Please design the plate that will carry the electrical ratings and serial number of a vacuum coater. It sits on the outside of the rear service panel, a flat upright sheet 1.5 mm thick.

The panel has four 2.1 mm holes for it, at the corners of a rectangle 67 mm wide and 80 mm high. From the middle of that rectangle it is 96 mm to the panel's nearest side edge and 108 mm to its top edge. Keep a field of at least 60 x 70 mm free for the text.

The plate bears no load, but it must stay on for the machine's life. Water connections are on the same panel, so expect splashes and wiping. People brush past it when the machine is rolled. We build 30 machines a year, with one plate on each.

This is a flat label, so thin sheet is enough: aluminium 5052, 0.5 mm thick, laser-cut and anodised against splashes and wiping.

Four 2.1 mm holes match the panel's, 67 x 80 mm apart. They take 2 mm rivets, which cannot work loose as screws can. Plate and panel together are 0.5 + 1.5 = 2 mm thick, which suits rivets of 2 mm grip.

The outline is 75 x 88 mm, which puts each hole's centre 4 mm in from both edges and leaves about 3 mm of metal outside it. Between the rivet heads, 3.5 mm across, some 63 x 76 mm stays free for text. The corners are rounded to 2 mm, so that no point catches a sleeve or a cloth.

CAD program (FreeCAD, mm):

```python
"""Rating plate."""

import FreeCAD as App
import Part
from FreeCAD import Vector

BOTH = (-1, 1)
RATING_W = 75
RATING_H = 88
RATING_T = 0.5
RIVET_HOLE = 2.1
RATING_RIVETS = [(i * (RATING_W / 2 - 4), j * (RATING_H / 2 - 4)) for i in BOTH for j in BOTH]

plate = Part.makeBox(RATING_W, RATING_H, RATING_T, Vector(-RATING_W / 2, -RATING_H / 2, 0))
upright = [e for e in plate.Edges if abs(e.CenterOfMass.z - RATING_T / 2) < 1e-6]
plate = plate.makeFillet(2, upright)

holes = [Part.makeCylinder(RIVET_HOLE / 2, RATING_T, Vector(x, y, 0)) for x, y in RATING_RIVETS]
result = plate.cut(holes)
Part.show(result)
```
